A motor pinion in a pool robot has its teeth just outside the chassis wall, and its hub passes through that wall. Design the bearing between hub and wall, so that the tooth load doesn't bend the motor's shaft.

From the wall's outer face: the hole is 19 mm across, in a wall 3.2 mm thick. A keyway 2.8 mm wide and 1.8 mm deep runs from the hole to a radius of 12.5 mm. The hub is 15.05 mm across and tapers slightly inward. The pinion's teeth start 1.5 mm outside the wall. There are 5 mm free behind it.

The hub turns at 126 rpm in both directions and loads the bearing with about 100 N, or 175 N at the motor's current limit. Pool water reaches it; grease would wash out. 40,000 a year.

HDPE runs on a plastic hub with water as its only lubricant, and doesn't swell or corrode. It is injection-moulded in one piece.

The sleeve reaches 4 mm in from the wall's outer face, 0.8 mm past its inner one, and its flange adds 1.2 mm outside, which leaves 0.3 mm to the pinion. On about 4.8 mm of bearing length, 100 N gives 100/(15 x 4.8) = 1.4 MPa at 0.1 m/s, a light duty.

The bore is 15.3 mm at the flange and tapers slightly with the hub, for about 0.25 mm of play before it is pressed in, so fine grit can wash through. Outside, it is 19.08 mm at the flange for a light press fit. Since HDPE creeps and such a fit may loosen, a 2.5 mm key under the flange stops it turning. The 23 mm flange keeps it from slipping inward, and the pinion keeps it from coming out.

The part in build123d (millimetres):

```python
"""Pinion bush."""

from build123d import *

DRAFT = 0.011
JOURNAL = 15
BUSH_D = 19
BUSH_FLANGE = (23, 1.5)
BUSH_KEY = 2.5
PINION_BUSH = (4, 1.2, 1.5)  # carries the motor pinion in the chassis wall: length, flange, key


def padded(corners):
    return [(*c, 0, 0)[:4] for c in corners]


def profile(plane, corners):
    """A face through corners (u, v, blend, bow). blend: how far from the corner its rounding starts; bow: how far the side that follows bulges to its right."""
    corners = padded(corners)
    sides = []
    for (u0, v0, blend0, bow), (u1, v1, blend1, _) in zip(corners, corners[1:] + corners[:1]):
        a, b = plane.from_local_coords((u0, v0)), plane.from_local_coords((u1, v1))
        pole = (a + b) / 2 + (b - a).normalized().cross(plane.z_dir) * 2 * bow
        t0, t1 = blend0 / (b - a).length, 1 - blend1 / (b - a).length
        sides.append((a, bow, [a * (1 - s) * (1 - t) + pole * (s + t - 2 * s * t) + b * s * t for s, t in ((t0, t0), (t0, t1), (t1, t1))]))
    edges = []
    for (_, _, before), (corner, bow, poles) in zip(sides[-1:] + sides, sides):
        if (poles[0] - before[2]).length > 1e-6:
            edges.append(Edge.make_bezier(before[2], corner, poles[0]))
        edges.append(Edge.make_bezier(*poles) if bow else Edge.make_line(poles[0], poles[2]))
    face = Face(Wire(edges))
    return face if face.normal_at().dot(plane.z_dir) > 0 else -face


def turned(corners):
    """A section (radius, height) to revolve about z."""
    return profile(Plane.XZ, corners)


def block(x0, x1, y0, y1, z0, z1):
    return Solid.make_box(abs(x1 - x0), abs(y1 - y0), abs(z1 - z0), Plane((min(x0, x1), min(y0, y1), min(z0, z1))))


def bush(length, thick, key):
    """Water-lubricated, keyed to its seat and shut in by what turns in it."""
    bore, outside, flange = JOURNAL / 2 + 0.15, BUSH_D / 2 + 0.04, BUSH_FLANGE[0] / 2
    taper = DRAFT * length
    with BuildPart() as p:
        revolve(turned([(bore - taper, -length), (outside - 0.5, -length), (outside - 0.8 * taper, 0.8 - length), (outside, 0), (flange, 0), (flange, thick), (bore + 0.4, thick), (bore, thick - 0.4)]), Axis.Z)
        add(block(outside - 1, flange - 0.3, -BUSH_KEY / 2, BUSH_KEY / 2, -key, 0.5))
    return p.part


result = bush(*PINION_BUSH)
```
